Under the PVC deck of a pond skimmer's lifting carriage hangs a ring that guides the carriage and holds the drive's bracket. Please design that ring, 50 a year. It lives in pond water. Heights are below the deck's underside, and the bracket is on −x.

- Deck: a round spigot 305.8 across and 3 deep, and four M4 screws from above at radius 159, 28° to each side of +x and −x.
- Four guide pads at those same angles, each with a 10.1 mm stem 10 long and a head that stands out 10. They slide on fixed walls of 175.5 inside radius and should sit well below the deck.
- Bracket: a flat back 48 wide at x = −163, with M5 screws at y = ±17, 9.5 and 51.5 down. Its 20 mm wide arm runs inward through you, from 14.5 down, and above it turns a 12.5 mm drive shaft, with its axis 1.5 down.

The bracket pushes sideways with up to 555 N. Water flows down inside, and four vanes reach out to radius 152.9.

The pads fix the outside: 165 plus a 10 mm head makes 175, just inside the walls. The vanes fix the bore at 153. That leaves a 12 mm wall, which I mill all over from thick PVC pipe, since PVC can be cemented to the deck.

The ring is 61.5 high. This leaves 7.5 mm of material under the lower bracket screws and puts the pads 49.5 below the deck. Their stems press into 10 mm holes.

On −x a flat at 163 gives a seat about 51 wide for the bracket's back, with four M5 threads. A slit of 20.2 over the full height lets the arm and the shaft through. The slit opens the ring, so the deck's spigot in the bore keeps it round. Four M4 threads, 14 deep, enter the top edge above the pads and end well short of the stem holes.

CAD program (build123d, mm):

```python
"""Apron. Its lower edge lies on z = 0, and the deck's underside on z = 61.5."""

import math
from build123d import *

PITCH = {3: 0.5, 4: 0.7, 5: 0.8, 6: 1.0, 10: 1.5}
DRILL_POINT = 0.18  # height of a 140 degree point over its diameter
DRUM_R = 165
DRUM_Z = 449
LUG_ANGLE = 20
PAD_STEM_D = 10
PAD_ANGLE = 28
PAD_UP = 12
LUGS, PADS = ([turn + side * angle for turn in (0, 180) for side in (1, -1)] for angle in (LUG_ANGLE, PAD_ANGLE))
SLIDER_W = 48
SLIDER_H = 69
SLIDER_SCREW_Y = 17
SLIDER_SCREW_Z = (10, 52)
ARM_W = 20
ARM_PLAY = 0.2
PLATFORM_Z = 379
PIPE_WALL = 8
APRON_WALL = 12
APRON_FLAT_X = 163
DECK_T = 8
DECK_GAP = 0.5
APRON_THREAD = 14
DECK_Z = DRUM_Z - DECK_GAP
APRON_TOP = DECK_Z - DECK_T
HANGING = (Align.CENTER, Align.CENTER, Align.MAX)
OUTWARD = (-1, 0, 0)


def polar(r, angle, z=0.0):
    return Vector(r * math.cos(math.radians(angle)), r * math.sin(math.radians(angle)), z)


def facing(point, way):
    """A place at the point, with its z along the way."""
    return Location(Plane(origin=point, z_dir=way))


def radial(r, angle, z, sign=1):
    """A place on a cylinder, with its z pointing out of it, or into it."""
    return facing(polar(r, angle, z), polar(sign, angle))


def chamfered(points):
    """An outline whose corners with a third number are cut back by that much."""
    out = []
    for before, (r, z, *size), after in zip([points[-1], *points], points, [*points[1:], points[0]]):
        for other in (before, after) if size else ():
            length = math.dist((r, z), other[:2])
            out.append((r + (other[0] - r) * size[0] / length, z + (other[1] - z) * size[0] / length))
        out += [] if size else [(r, z)]
    return out


def profile(points):
    """The half section of a round piece, from (radius, height) corners."""
    with BuildSketch(Plane.XZ) as sketch:
        with BuildLine():
            Polyline(*chamfered(points), close=True)
        make_face()
    return sketch.sketch


def ring_profile(inner, outer, z0, z1, edge=0):
    corner = (edge,) if edge else ()
    return profile([(inner, z0, *corner), (outer, z0, *corner), (outer, z1, *corner), (inner, z1, *corner)])


def drilled_depth(d, depth):
    """How deep the tap drill goes for a thread of that depth."""
    return depth + 3 * PITCH[d]


def blind_thread(d, depth):
    """The room of a blind tapped hole, down from z = 0."""
    core, deep = d - PITCH[d], drilled_depth(d, depth)
    with BuildPart() as hole:
        revolve(profile([(0, 1), (d / 2, 1), (d / 2, -depth), (core / 2, -depth), (core / 2, -deep), (0, -deep - DRILL_POINT * core)]))
    return hole.part


APRON_BORE_R, APRON_SCREWS = DRUM_R - APRON_WALL, [polar(DRUM_R - APRON_WALL / 2, angle) for angle in PADS]
APRON_H, SLIT_W, PAD_HOLES = APRON_TOP - PLATFORM_Z, ARM_W + ARM_PLAY, [radial(DRUM_R, angle, PAD_UP) for angle in PADS]

with BuildPart() as apron:
    revolve(ring_profile(APRON_BORE_R, DRUM_R, 0, APRON_H))
    with Locations((-APRON_FLAT_X, 0, 0)):  # seat for the bracket, whose arm fits the slit
        Box(PIPE_WALL, 2 * SLIDER_W, SLIDER_H, align=(Align.MAX, Align.CENTER, Align.MIN), mode=Mode.SUBTRACT)
    Box(DRUM_R, SLIT_W, APRON_H, align=(Align.MAX, Align.CENTER, Align.MIN), mode=Mode.SUBTRACT)
    with Locations(*[facing((-APRON_FLAT_X, side * SLIDER_SCREW_Y, z), OUTWARD) for side in (1, -1) for z in SLIDER_SCREW_Z]):
        Cylinder(5 / 2, 2 * APRON_WALL, align=HANGING, mode=Mode.SUBTRACT)
    with Locations(*PAD_HOLES):
        Cylinder(PAD_STEM_D / 2, 2 * APRON_WALL, align=HANGING, mode=Mode.SUBTRACT)
    with Locations(*[place + Vector(0, 0, APRON_H) for place in APRON_SCREWS]):
        add(blind_thread(4, APRON_THREAD), mode=Mode.SUBTRACT)

result = apron.part
```
